Cameras and electronics in a closed outdoor head give off about 12 W, and the lid on top must help to get rid of it. It also has to keep rain out and be part of the head's earthing.

Datum: the housing's flat top, its centre line, and the front of the foam strip; rear is plus. The housing's top is 215 wide with a 1.2 bevel, and its sides lean outward 17.6 degrees on the way down. Foam, standing 1 proud, runs across the top at 0 to 5 and 247 to 252, and down the sides to 19 below the top. The housing's front ends at -13, and a rib stands at 256.

Four M4 pillars at ±76 from the centre line, 12 and 239 back, clamp the lid and carry a sun hood 8 above it. An M3 earth lug goes under it, 76 to the right, 214 back. 100 a year.

It has to pass heat and current, so it is metal and stays bare: 5052-H32, which stands weather without a coat. Paint would insulate the pillars and the earth lug.

A saddle of 1.5 mm sheet, laser cut and folded twice, fits the housing. Each side folds down by 72°, so it lies flat on the leaning wall, and the inner radius of 1.5 mm clears the housing's bevel. The lid thus presses the foam on the top and on both sides with one pull of the pillars.

It runs from -4 to 255, and its sides hang 23 mm down. That covers the foam by 3 to 4 mm all round and still leaves 1 mm to the rib behind. At the sides rain drips off below the foam; at the front and rear the lid ends on the flat top, and there the foam alone keeps water out.

Four holes of 4.5 mm take the pillars' studs and one of 3.4 mm the earth lug's bolt. There are no other openings to seal.

CAD program (CadQuery, mm):

```python
"""Head lid. The origin lies on the head's tilt axis: the brief's datum is at y = -184, z = 187, and +x is the head's left."""

import math
import cadquery as cq

HEAD_TOP = 198
HEAD_WAIST = 132
HEAD_X = (110, 131)  # half widths of the head at its top and waist
HOOD_T = 1.5
LID_T, LID_Y, LID_EDGE, HOOD_AIR = 1.5, (-188, 71), 164, 8  # a lid shuts the head; the hood stands on pillars over it, and air passes between them
HEAD_INSET = (HOOD_T + HOOD_AIR + LID_T, HOOD_T + 4)  # of the housing's top and sides under the hood's outside
CLEAR = {2: 2.4, 3: 3.4, 4: 4.5, 5: 5.5, 6: 6.6, 8: 9.0}

HOOD_SCREWS = [(side * 76, y) for y in (-172, 55) for side in (1, -1)]
LID_BOND = (-76, 30)

SIDE_RUN, SIDE_DROP = HEAD_X[1] - HEAD_X[0], HEAD_TOP - HEAD_WAIST
SIDE_LENGTH = math.hypot(SIDE_RUN, SIDE_DROP)


def both_sides(half):
    """A line or outline from one half, mirrored about x = 0."""
    return [*half, *((-x, y) for x, y in reversed(half) if x)]


def head_side(z, inset):
    """Half width of the head's upper side at a height, so far inside the hood's outside."""
    return HEAD_X[0] + ((HEAD_TOP - z) * SIDE_RUN - inset * SIDE_LENGTH) / SIDE_DROP


def saddle(t, inset, edge, y0, y1):
    """A sheet folded over the head, down to an edge; inset is that of its underside."""
    under, side = HEAD_TOP - inset[0], inset[1]
    x = head_side(edge, side - t / 2)
    # the edge is cut square to the sheet
    dx, dz = t / 2 * SIDE_DROP / SIDE_LENGTH, t / 2 * SIDE_RUN / SIDE_LENGTH
    outside = both_sides([(x + dx, edge + dz), (head_side(under + t, side - t), under + t)])
    inside = both_sides([(x - dx, edge - dz), (head_side(under, side), under)])
    return (
        cq.Workplane("XZ", origin=(0, y1, 0))
        .polyline(outside + inside[::-1])
        .close()
        .extrude(y1 - y0)
        # the inner radius is one thickness
        .faces("|Z").faces("<Z").edges("|Y").fillet(t)
        .faces(">Z").edges("|Y").fillet(2 * t)
    )


def make_head_lid():
    lid_top = HEAD_TOP - HOOD_T - HOOD_AIR
    return (
        saddle(LID_T, HEAD_INSET, LID_EDGE, *LID_Y)
        .copyWorkplane(cq.Workplane("XY", origin=(0, 0, lid_top)))
        .pushPoints(HOOD_SCREWS)
        .circle(CLEAR[4] / 2)
        .cutBlind(-LID_T)
        .copyWorkplane(cq.Workplane("XY", origin=(0, 0, lid_top)))
        .pushPoints([LID_BOND])
        .circle(CLEAR[3] / 2)
        .cutBlind(-LID_T)
    )


result = make_head_lid()
```
